Three bullet plugs feed a drone's motor, and vibration must not let them creep out of their sockets. Design what holds them down. Datum: motor axis, at the plugs' top faces; u outboard, y aft, h up.

The plugs are 4.5 mm across and stand at u -5.5, 0 and 5.5, all at y 24. A 3 mm lead leaves the top of each. A 2 mm wall has its inner face at u 17, with holes for two 2.2 x 6.5 tapping screws at y 23.5, h 5.3 and -1.7. The plugs are fitted first, with their leads on, and your part then comes in from the aft side. Stay between u -12 and 17, and within y 32.

A lead may tug upward with 5 N. The plugs carry motor current. Two per aircraft, 120 a year; the other side is a mirror image, and one part should do for both.

As the leads are already in place, the part has to be a comb: three slots, open toward the mast, slip over them. They are 3.3 mm wide, so a 3 mm lead enters but a 4.5 mm plug can't follow. The comb lies 0.3 mm above the plugs, which is all that they can rise.

It is sintered PA12, which insulates and takes the tapping screws directly. The comb is 3 mm thick. Behind the slots a bridge of 2.6 mm remains; at the slot nearest the wall, tugs on the other two leads give 5 x (5.5 + 11) / 3.9 mm3 = 21 MPa, about half of what the nylon bears.

A foot, 6 mm thick and 12 high, stands against the wall with two 1.7 mm pilot holes. Comb and holes are symmetrical about mid-height, so the part is turned over for the other side.

The model, in FreeCAD:

```python
"""Plug keeper. Its slots straddle the motor's leads, so that their plugs can't rise. z = 0 is its middle, 1.8 above the plugs' tops, and it is turned over for the other side.
The constants count heights from a point 11 above those tops."""

import FreeCAD as App
import Part
from FreeCAD import Vector

X = Vector(1, 0, 0)
SIDES = (1, -1)  # upper and lower screw
PILOT = {2.2: 1.7, 2.9: 2.3}
PHASE_WIRE = 3
BLOCK_U = (-20, 17)
BLOCK_HS = (-19, 57)
MOTOR_SOCKET_Y = 24
PHASE_PLUG = (4.5, 11)
PHASE_PLUG_DEPTH = 3
MOTOR_SOCKETS, PHASE_PLUG_TOP = [(u, MOTOR_SOCKET_Y) for u in (-5.5, 5.5, 0)], BLOCK_HS[0] - PHASE_PLUG_DEPTH + PHASE_PLUG[1]
KEEPER_U, KEEPER_W, KEEPER_T, KEEPER_FOOT, KEEPER_PITCH, KEEPER_PLAY = -9.5, 7, 3, (6, 12), 7, 0.3  # a comb over the three plugs
KEEPER_Y, KEEPER_H = MOTOR_SOCKET_Y + 0.75, PHASE_PLUG_TOP + KEEPER_PLAY + KEEPER_T / 2
KEEPER_SCREW_Y, KEEPER_SCREW_HS = 23.5, [KEEPER_H + s * KEEPER_PITCH / 2 for s in SIDES]


def slot(x, y):
    """A slot through the comb, round at (x, y) and open towards -y."""
    r, z = (PHASE_WIRE + KEEPER_PLAY) / 2, -KEEPER_T / 2
    left, right = Vector(x - r, y, z), Vector(x + r, y, z)
    low_left, low_right = Vector(x - r, y - KEEPER_W, z), Vector(x + r, y - KEEPER_W, z)
    wire = Part.Wire([
        Part.LineSegment(low_left, low_right).toShape(),
        Part.LineSegment(low_right, right).toShape(),
        Part.Arc(right, Vector(x, y + r, z), left).toShape(),
        Part.LineSegment(left, low_left).toShape(),
    ])
    return Part.Face(wire).extrude(Vector(0, 0, KEEPER_T))


thick, height = KEEPER_FOOT
low_y = KEEPER_Y - KEEPER_W / 2

keeper = Part.makeBox(BLOCK_U[1] - KEEPER_U, KEEPER_W, KEEPER_T, Vector(KEEPER_U, low_y, -KEEPER_T / 2))
keeper = keeper.cut([slot(x, y) for x, y in MOTOR_SOCKETS])
foot = Part.makeBox(thick, KEEPER_W, height, Vector(BLOCK_U[1] - thick, low_y, -height / 2))
keeper = keeper.fuse(foot).removeSplitter()
keeper = keeper.cut([
    Part.makeCylinder(PILOT[2.2] / 2, thick, Vector(BLOCK_U[1] - thick, KEEPER_SCREW_Y, h - KEEPER_H), X)
    for h in KEEPER_SCREW_HS
])

result = keeper
Part.show(result)
```
